- Side door over a crane's batteries. It lifts off its hinges.
- Datum: rear face of the frame it hinges on, and the deck's underside. Distances run rearward, then up.
- Opening: to the edge of a fixed wall at 300, and up to the roof at 461. Half the roof is welded to the door's top edge and swings with it.
- The shut door rests against the deck's 10 mm edge.
- Two hinge leaves, M5 screws at 14.5 / 14.5 / 34.5 rearward; 51, 65, 58 up and 421, 435, 428 up. They grip a tapped 4 mm plate behind each leaf, welded to the door's inside.
- Cam lock, 19 mm neck, at 273 / 48. It catches behind the fixed wall.
- Charger cradle outside: M6 at 168 / 80 and 270 / 128, 8 mm cable neck at 165 / 113.
- Stiffening plate inside: four M4 at 86 and 256, by 384 and 428.
- Rain, knocks. 100 a year.

The door only keeps out rain and hands, and the roof half welded along its top already stiffens that edge. A flat 2 mm sheet is enough, so there is nothing to fold. I laser-cut it from DC01. That rusts in the rain, so the door is painted all over once its welding is done.

It is 297 mm wide and 461 mm high. That leaves 1 mm at the hinge frame and 2 mm at the fixed wall, and the lower edge covers the deck's whole edge, which is its stop. The lower corners are rounded to 3 mm. The upper ones stay square for the weld to the roof.

All the holes are cut in the same pass, so locks and hinges need no marking out. The lock gets 19.2 mm, 25 mm from the free edge, where its cam reaches the fixed wall. Hinge screws get 5.5 mm, the cradle 6.6 mm with 8.5 mm for its cable, and the stiffening plate 4.5 mm.

CAD program (FreeCAD, mm):

```python
"""Battery door, drawn flat, with its outer face at z = 0.

x runs forward and y up, from the crane's own origin; the brief's datum is at x = 485, y = 332.
"""

import FreeCAD as App
import Part
from FreeCAD import Vector


def grid(us, vs):
    return [(u, v) for u in us for v in vs]


CLEAR = {3: 3.4, 4: 4.5, 5: 5.5, 6: 6.6, 8: 9, 10: 11, 12: 13.5, 16: 17.5}  # ISO 273, medium
DECK_Z = 332
HOOD_T = 2
HOOD_TOP = 793
MID_Y, SEAM = 485, 1  # rear face of the middle frame; gap between covers
BATTERY_DOOR = (187, MID_Y - SEAM, DECK_Z, HOOD_TOP)  # carries its half of the roof
DOOR_DOUBLER_AT = (314, 738)
DOUBLER_SCREWS = grid((-85, 85), (-22, 22))
BATTERY_HINGE_ZS = (375, 745)
HINGE_SCREWS = [(14, 8), (14, 22), (34, 15)]
BATTERY_LOCK = (212, 380)
RADIO_CHARGER, RADIO_CHARGER_SCREWS, RADIO_CHARGER_GLAND = (265, 432), [(-52, -20), (50, 28)], (-55, 13)  # for the transmitter's battery, on the battery door


def holes(diameter, *centres):
    return [Part.makeCylinder(diameter / 2, HOOD_T + 2, Vector(u, v, -1)) for u, v in centres]


def rear_door(edges, lock):
    y0, y1, z0, z1 = edges
    plate = Part.makeBox(y1 - y0, z1 - z0, HOOD_T, Vector(y0, z0, 0))
    corners = [e for e in plate.Edges
               if abs(e.CenterOfMass.y - z0) < 1e-6 and abs(e.CenterOfMass.z - HOOD_T / 2) < 1e-6]
    plate = plate.makeFillet(3, corners)
    cutters = holes(19.2, lock)
    cutters += holes(CLEAR[5], *[(MID_Y - SEAM / 2 - dy, z + dz) for z in BATTERY_HINGE_ZS for dy, dz in HINGE_SCREWS])
    cutters += holes(CLEAR[4], *[(DOOR_DOUBLER_AT[0] + dy, DOOR_DOUBLER_AT[1] + dz) for dy, dz in DOUBLER_SCREWS])
    return plate.cut(cutters)


door = rear_door(BATTERY_DOOR, BATTERY_LOCK)
for diameter, places in ((CLEAR[6], RADIO_CHARGER_SCREWS), (8.5, [RADIO_CHARGER_GLAND])):
    door = door.cut(holes(diameter, *[(RADIO_CHARGER[0] - dy, RADIO_CHARGER[1] + dz) for dy, dz in places]))

result = door
Part.show(result)
```
